- Each winglet's front spar must be joined to the wing's front spar. The two meet at an angle of 26.5° in plan.
- Datum: the upright line where the front faces of both spars meet. The joint lies on those faces.
- The wing's spar is a 4 mm aluminium web, and the winglet's is an 8 mm aluminium plate. Both can be drilled for M6, and screws can only be put in from behind.
- The wing's last rib, 3 mm thick, stands beside the joint. It can be slotted to steady it.
- A gust loads the winglet sideways with 1.4 kN, centred 0.37 m from the joint. A second joint further aft takes half.
- Damp air, and no access after the skins are closed.
- 48 a year.

This joint's half of the gust is 0.7 kN and about 260 N·m, which bends the part in its own upright plane.

With no room for nuts, the part itself must hold the threads. That points to steel: M6 tapped in 6 mm S355 gives a full thread, and the plate bends cold.

It is a strip 64 mm high, laser-cut and bent once by 26.5° on a 20 mm inside radius. Each leg reaches 108 mm from the corner. Four screws sit on each leg, 40 and 94 mm out and 22 mm above and below the middle. The moment gives each about 260,000 / (4 × 35) = 1.9 kN. Across a pair of holes the strip sees about 86 MPa.

The bend also turns part of the moment into twist. The strip's plain, constant height lets the slotted rib slide over it and take that. Zinc plating has to last, since nobody will see the strap again.

The model, in FreeCAD:

```python
"""Front tip strap. The datum is the Z axis, with z = 0 at the strap's middle; X runs out along the wing's spar, Y forward."""

import math

import FreeCAD as App
import Part
from FreeCAD import Vector


def polar(radius, angle):
    return Vector(radius * math.cos(math.radians(angle)), radius * math.sin(math.radians(angle)), 0)


ROOT_Y = 2640
BODY_ROWS = [  # leading edge x, trailing edge x, chord z, depth above the chord, depth below
    (-30, 5750, -10, 620, 456),
    (60, 5730, 0, 618, 448),
    (385, 5712, 12, 600, 427),
    (1040, 5693, 26, 532, 385),
    (1960, 5675, 40, 420, 325),
    (2900, 5656, 55, 298, 240),
    (3620, 5637, 70, 200, 165),
    (4050, 5619, 85, 132, 108),
    (4250, 5600, 100, 110, 80),
]
TIP_Y = 5725
TIP_ROW = (5865, 6905, 282, 84, 38)
FRONT_SPAR_SHARE = 0.25  # share of the chord
STRAP_T = 6
STRAP_RADIUS = 20
TIP_STRAP_HALF = 32
TIP_STRAP_LEG = 108
TIP_SCREWS = [(along, z) for along in (40, 94) for z in (-22, 22)]


def wing_row(y):
    share = (abs(y) - ROOT_Y) / (TIP_Y - ROOT_Y)
    return [a + (b - a) * share for a, b in zip(BODY_ROWS[-1], TIP_ROW)]


def spar_point(y):
    lead, trail = wing_row(y)[:2]
    return Vector(lead + FRONT_SPAR_SHARE * (trail - lead), y, 0)


def bent_strap(centre, sweep, leg, reach, half):
    """It starts at x = -leg, is bent about the centre, and runs on by reach."""
    out = polar(reach, sweep)
    inner, outer = ([centre + polar(r, a - 90) for a in (0, sweep / 2, sweep)] for r in (STRAP_RADIUS, STRAP_RADIUS + STRAP_T))
    profile = Part.Wire([
        Part.Arc(*inner).toShape(),
        Part.makePolygon([inner[2], inner[2] + out, outer[2] + out, outer[2]]),
        Part.Arc(outer[2], outer[1], outer[0]).toShape(),
        Part.makePolygon([outer[0], Vector(-leg, outer[0].y, 0), Vector(-leg, inner[0].y, 0), inner[0]]),
    ])
    return Part.Face(profile).translated(Vector(0, 0, -half)).extrude(Vector(0, 0, 2 * half))


def tip_strap_sizes():
    way = spar_point(TIP_Y) - spar_point(ROOT_Y)
    sweep, radius = math.degrees(math.atan2(way.x, way.y)), STRAP_RADIUS + STRAP_T
    back = radius * math.tan(math.radians(sweep / 2))
    return Vector(-back, radius, 0), sweep, TIP_STRAP_LEG, TIP_STRAP_LEG - back, TIP_STRAP_HALF


def tip_strap_holes():
    """Four for the wing's web, then four for the winglet's spar."""
    legs = ((-1, 0), (1, tip_strap_sizes()[1]))
    return [(polar(way * along, turn) + Vector(0, 0, z), polar(1, turn + 90), 6, STRAP_T) for way, turn in legs for along, z in TIP_SCREWS]


blank = bent_strap(*tip_strap_sizes())
holes = tip_strap_holes()

# each drill runs 1 mm past both faces
drills = [Part.makeCylinder(d / 2, depth + 2, mouth - way, way) for mouth, way, d, depth in holes]

result = blank.cut(drills)
Part.show(result)
```
